A wafer tray must slide freely out of its magazine at the front, stop at its home place when pushed in, yet give way to a firm push by hand and leave at the rear. It can also be fed in from the rear. This part, fixed on the tray near each side edge, does that against a sprung acetal ball in the magazine's wall. One shape should serve left and right; 900 a year.

From the tray's centre and top face: the ball is 2.5 in diameter and stands 0.8 out of a nose that is 104.3 to the side. It sits 3.5 up and, with the tray at home, 2.5 behind the centre. Its spring gives 4 to 9 N. The tray can shift 0.5 sideways. M2 countersunk screws come up through the tray 98.5 to the side, 40 ahead and 40 behind. At the rear exit, guides hang 7.6 above the tray.

Height comes first: 7 mm puts the ball at mid-height, so the bar works the same turned over and serves both sides. It also passes 0.6 under the guides at the rear.

The bar is 100 long and 8 wide, milled from 6061. Its rear half is 1.2 narrower, with its face at 102.8. The ball's tip is at 103.5, so the tray leaves at the front with 0.7 to spare, still 0.2 when it has shifted. The front half reaches 104 and would press the ball in by 0.5. With the tray shifted right over it reaches 0.2 past the nose, and the slopes at its ends must slide it back.

Between them a 45° shoulder touches the ball at home. It stops a normal push but lets a firm one drive the ball back. At the front end a ramp, 1.5 over 6 mm, does the same gently when the tray comes in from the rear. The M2 threads go right through and are countersunk on both faces.

CAD program (CadQuery, mm):

```python
"""Stop bar. The wide front half pushes a stop's ball back, the narrow rear half passes it. Turned over, it serves the other side.
The origin is the bar's middle, 100 to the side of the tray's centre and 3.5 above its top face; x points to the wall, y to the rear."""

import math
import cadquery as cq

SIDES = (-1, 1)
CLEAR = {2: 2.4, 2.5: 2.7, 3: 3.4, 4: 4.5}  # clearance holes
RAIL_T = 1.2
RAIL_SCREW_Z = 5.7
BALL_D = {3: 1.5, 4: 2.5}
BALL_OUT = {3: 0.4, 4: 0.8}
NOSE_GAP = {3: 0.15, 4: 0.3}
TRAY_T = 1
TRAY_Y = -2.5
STOP_W = 8
STOP_L = 100
STOP_C = 1.5
BLOCK_H = 2 * (RAIL_SCREW_Z - RAIL_T - TRAY_T)  # the bar's height, with the ball at its middle
STOP_STEP, STOP_R, STOP_LEAD = 1.2, 2.5, 6  # a 45 degree shoulder and a ramp for the stop's ball
STOP_CREST = -TRAY_Y + NOSE_GAP[4] - BALL_OUT[4] - BALL_D[4] / 2 * (math.sqrt(2) - 1)  # at home the shoulder touches the ball
STOP_HOLES = [(-1.5, s * 40) for s in SIDES]


x, y = STOP_W / 2, STOP_L / 2
root = (x - STOP_STEP, STOP_CREST + STOP_STEP)
bar = (
    cq.Workplane("XY")
    .polyline([(-x, -y), (x - STOP_C, -y), (x, STOP_LEAD - y), (x, STOP_CREST), root, (x - STOP_STEP, y), (-x, y)])
    .close()
    .extrude(BLOCK_H / 2, both=True)
)
bar = bar.edges("|Z").edges(cq.selectors.NearestToPointSelector((*root, 0))).fillet(STOP_R)
bar = bar.edges("|Z and (<X or >Y)").chamfer(STOP_C)
for side in ("<Z", ">Z"):
    bar = bar.faces(side).workplane(origin=(0, 0, 0)).pushPoints(STOP_HOLES).cskHole(2, CLEAR[2], 90)

result = bar
```
